- The inner end of a drone's folding rotor arm: it holds the arm tube, hinges on a fork and takes the latch.
- Datum: on the tube's axis, x outward, z up. The fork's face is at x = 6 mm.
- Arm tube: 30 mm outside, starts at x = 18, cross-drilled 3 mm along y at x = 52.
- Hinge: axis along y at x = 14, z = -25, between cheeks 10.1 mm apart; a bush 8 mm outside and 10 mm long runs on the pin. The arm folds 83° down, until a heel on each cheek meets a stop face on this part, 7.25 mm above the axis.
- Latch: a pad presses 290 N toward the fork on a hard dowel, 4 x 12 mm, along y at x = 12.5, z = 24. The latch's link straddles the dowel: inside, it is 14.7 mm wide and its roof is at z = 29.5.
- The closed lever's underside is at z = 26.5 from x = 48 to 63, and at z = 18 from x = 20.5 to 37. From x = 68.5 its 3 mm safety pin springs 3 mm toward the fork, at z = 21.
- Rotor lift: 105 N, 386 mm from the datum.
- Cables pass through with a 15.5 x 8 mm plug.
- Outdoors, 3,000 a year.

A tube seat, a hinge and a latch on one small body at 3,000 a year call for a pressure die casting, in A380, with the fitting surfaces machined.

Lift turns the arm up about the hinge. The inner face touches the fork only above z = 9 mm and stands back 0.6 mm below, so the contact stays at least 34 mm from the pin. With 39 N m from lift and 14 from the latch, its force stays under 53 N m / 34 mm = 1.6 kN. The tube sits 50 mm deep in a 30.1 mm bore, held by a slit clamp with one M3 screw, and a 3 mm cross pin sets its angle.

The dowel lies in a solid horn that wraps round two thirds of it. At the horn's root, 290 N x 6.4 mm on a 12.6 x 6.9 mm section gives about 19 MPa, and the root is rounded to 2.6 mm. At the outer end a ramp pushes the safety pin back until it drops into a 3.5 mm hole.

The part in build123d (millimetres):

```python
"""Fold socket."""

import functools
import math
from build123d import *

UP = (Align.CENTER, Align.CENTER, Align.MIN)
DOWN = (Align.CENTER, Align.CENTER, Align.MAX)
CLEAR = {3: 3.4, 4: 4.5}  # clearance holes of M3 and M4
CAST_DRAFT = 2  # die castings
LEAD_IN = 0.5


def tan(angle):
    return math.tan(math.radians(angle))


TUBE_D = 30
TUBE_BORE = TUBE_D + 0.1
SOCKET_D = 35
PASSAGE_D = 26
JOINT_X = 6
SOCKET_END = 68
TUBE_START = 18
BORE_STOCK = 0.4
SOCKET_WINDOW = (53, 10, 22)
CROSS_PIN_X = 52
CROSS_PIN_D = 3
LUG_L, LUG_W, LUG_Z, LUG_SCREW_X, LUG_SCREW_Z, SLIT_W, SLIT_L = 11, 13, -25.5, 6.5, -21.5, 2, 20
FOLD_X = 14
FOLD_Z = -25
FOLD_LUG_R = 6.6
FOLD_W = 22
TONGUE_W = 10
FOLD_STOP = 7.25
BUSH_D = 8
HINGE_STOCK = 0.7
LIP = 0.8
LAND_Z, FACE_RELIEF = 9, 0.6  # fork and socket touch only above this height, far from the pin
LATCH_Z = 23
LEVER_W = 14
OVER_CENTRE, ANVIL_X, ANVIL, ANVIL_SEAT = 1, 12.5, (4, 12), 3.97
HORN_FACE, HORN_TOP, HORN_ROOT, HORN_CHAMFER, HORN_STOCK = 13.4, 28, 2.6, 1.2, 2.6  # the horn grips two thirds of the dowel; it is cast full, reamed, and then milled back
LEVER_UNDER = 3.5
KEEPER_X, KEEPER_W, KEEPER_RAMP, KEEPER_HOLE = (60, 67.5), 8, (2.5, 3), (3.5, 3.5)  # the safety pin rides down the ramp and drops into the hole
PLUNGER_Z = 21
SOCKET_LUG = Pos(SOCKET_END, 0, 0)


def rod(diameter, start, end, narrowing=0):
    """A round bar along x, which narrows by that angle from start to end."""
    length = abs(end - start)
    with BuildPart() as bar:
        with Locations(Location((start, 0, 0), (0, math.copysign(90, end - start), 0))):
            if narrowing:
                Cone(diameter / 2, diameter / 2 - length * tan(narrowing), length, align=UP)
            else:
                Cylinder(diameter / 2, length, align=UP)
    return bar.part


def pad(x, y, length, width, start, end, corner=0, draft=CAST_DRAFT):
    """An upright pad, length x width at height start, which narrows by its draft toward height end."""
    with BuildPart() as block:
        with BuildSketch(Plane.XY.offset(start)):
            with Locations((x, y)):
                RectangleRounded(length, width, corner) if corner else Rectangle(length, width)
        extrude(amount=end - start, taper=draft)
    return block.part


def clamp_lug():
    """The lug under a tube socket whose mouth is at x = 0."""
    return pad(-LUG_SCREW_X, 0, LUG_L, LUG_W, 2 - TUBE_D / 2, LUG_Z, 1.5)


def clamp_slit(length):
    return pad(-length / 2 + 1, 0, length + 2, SLIT_W + 1, LUG_Z - 1, 3 - TUBE_D / 2)


def clamp_screw_hole():
    """Clear through the cheek on +y, tapped M3 in the other."""
    with BuildPart() as hole:
        with Locations(Location((-LUG_SCREW_X, 0, LUG_SCREW_Z), (-90, 0, 0))):
            Cylinder(CLEAR[3] / 2, LUG_W, align=UP)
            Cylinder(3 / 2, LUG_W, align=DOWN)
    return hole.part


def tube_core(mouth, floor, stock=BORE_STOCK):
    """The cored bore of a tube socket along x, with stock for boring."""
    return rod(TUBE_BORE - 2 * stock, mouth, floor + math.copysign(stock, mouth - floor), 1.5)


def tube_seat(mouth, floor):
    """The bore as machined, with its lead-in."""
    with BuildPart() as seat:
        add(rod(TUBE_BORE, mouth, floor))
        add(rod(TUBE_BORE + 2 * LEAD_IN, mouth, mouth + math.copysign(2 * LEAD_IN, floor - mouth), 45))
    return seat.part


def window(x, length, width):
    return pad(x, 0, length + 0.5, width + 0.5, SOCKET_D / 2 + 1, 6, 2, 3)


def cross_hole(diameter, length, align=Align.CENTER):
    """A hole along y."""
    with BuildPart() as hole:
        Cylinder(diameter / 2, length, rotation=(-90, 0, 0), align=(Align.CENTER, Align.CENTER, align))
    return hole.part


def passage_lip(way):
    """The chamfer at the mouth of a passage that runs that way from the joint's face."""
    return rod(PASSAGE_D + 2 * LIP, JOINT_X, JOINT_X + 2 * LIP * way, 45)


def socket_core():
    with BuildPart() as core:
        add(tube_core(SOCKET_END, TUBE_START))
        add(rod(PASSAGE_D, TUBE_START + 1, JOINT_X, CAST_DRAFT))
    return core.part


def tongue_core():
    return Pos(FOLD_X, 0, FOLD_Z) * Rot(0, 0, 90) * Rot(90, 0, 0) * rod(BUSH_D - 2 * BORE_STOCK, TONGUE_W / 2 + 2, -TONGUE_W / 2 - 2, CAST_DRAFT)


def face_relief():
    """What the socket's face stands back below its land."""
    with BuildPart() as relief:
        add(rod(SOCKET_D + 2, JOINT_X, JOINT_X + FACE_RELIEF))
        split(bisect_by=Plane.XY.offset(LAND_Z), keep=Keep.BOTTOM)
    return relief.part


@functools.cache
def socket_casting():
    sole, radius, horn_end = FOLD_Z + FOLD_STOP, FOLD_LUG_R, HORN_FACE + HORN_STOCK
    with BuildPart() as tongue:
        with BuildSketch(Plane.XZ):
            with Locations((FOLD_X, FOLD_Z)):
                Circle(radius)
                Polygon(*((side * (radius + z * tan(CAST_DRAFT)), z) for side, z in ((1, 0), (1, FOLD_STOP + 1), (-1, FOLD_STOP + 1), (-1, 0))), align=None)
        extrude(amount=FOLD_W / 2, both=True)
        add(pad(FOLD_X, 0, 4 * radius, TONGUE_W + 2 * HINGE_STOCK + 0.6, sole + 1, FOLD_Z - radius - 1), mode=Mode.INTERSECT)
    with BuildPart() as keeper:
        (run, drop), crest = KEEPER_RAMP, LATCH_Z + LEVER_UNDER - 0.05
        add(pad(sum(KEEPER_X) / 2, 0, KEEPER_X[1] - KEEPER_X[0] + 0.4, KEEPER_W, SOCKET_D / 2 - 1.5, crest, 1))
        split(bisect_by=Plane((KEEPER_X[1] - run, 0, crest), z_dir=(-drop, 0, -run)))
    with BuildPart() as socket:
        add(rod(SOCKET_D, JOINT_X, SOCKET_END))
        add(face_relief(), mode=Mode.SUBTRACT)
        add(pad(FOLD_X + 2.5, 0, 19, FOLD_W, 2 - TUBE_D / 2, sole, 1))
        add(tongue.part)
        add(pad((JOINT_X + 0.5 + horn_end) / 2, 0, horn_end - JOINT_X - 0.5, ANVIL[1] + 0.6, TUBE_D / 2, HORN_TOP))
        add(keeper.part)
        with Locations(SOCKET_LUG):
            add(clamp_lug())
            add(clamp_slit(SLIT_L), mode=Mode.SUBTRACT)
        add(window(*SOCKET_WINDOW), mode=Mode.SUBTRACT)
        add([socket_core(), tongue_core(), passage_lip(1)], mode=Mode.SUBTRACT)
    return socket.part


def horn_face():
    """The horn's milled face, from its chamfered top to the end of its round root."""
    floor = SOCKET_D / 2 + 0.1
    return [(HORN_FACE - 2 * HORN_CHAMFER, HORN_TOP + HORN_CHAMFER), (HORN_FACE, HORN_TOP - HORN_CHAMFER), (HORN_FACE, floor), (HORN_FACE + 2 * HORN_ROOT, floor)]


with BuildPart() as socket:
    add(socket_casting())
    add(tube_seat(SOCKET_END, TUBE_START), mode=Mode.SUBTRACT)
    with Locations(*((FOLD_X, side * (TONGUE_W / 2 + 3), FOLD_Z + FOLD_STOP) for side in (-1, 1))):
        Box(FOLD_W, 6, FOLD_W, align=DOWN, mode=Mode.SUBTRACT)
    with Locations((FOLD_X, 0, FOLD_Z)):
        add(cross_hole(BUSH_D, SOCKET_D), mode=Mode.SUBTRACT)
    with Locations((CROSS_PIN_X, 0, 0)):
        add(cross_hole(CROSS_PIN_D, 2 * SOCKET_D), mode=Mode.SUBTRACT)
    with Locations(SOCKET_LUG):
        add(clamp_screw_hole(), mode=Mode.SUBTRACT)
    with Locations((0, 0, PLUNGER_Z)):
        add(rod(KEEPER_HOLE[0], SOCKET_END, KEEPER_X[1] - KEEPER_HOLE[1]), mode=Mode.SUBTRACT)
    with Locations((ANVIL_X, 0, LATCH_Z + OVER_CENTRE)):
        add(cross_hole(ANVIL_SEAT, LEVER_W), mode=Mode.SUBTRACT)
    with BuildSketch(Plane.XZ) as relief:
        top, knee, root, toe = horn_face()
        Polygon(top, knee, root, toe, (toe[0], top[1]), align=None)
        fillet(relief.vertices().sort_by_distance((*root, 0))[0], HORN_ROOT)
    extrude(amount=LEVER_W / 2, both=True, mode=Mode.SUBTRACT)

result = socket.part
```
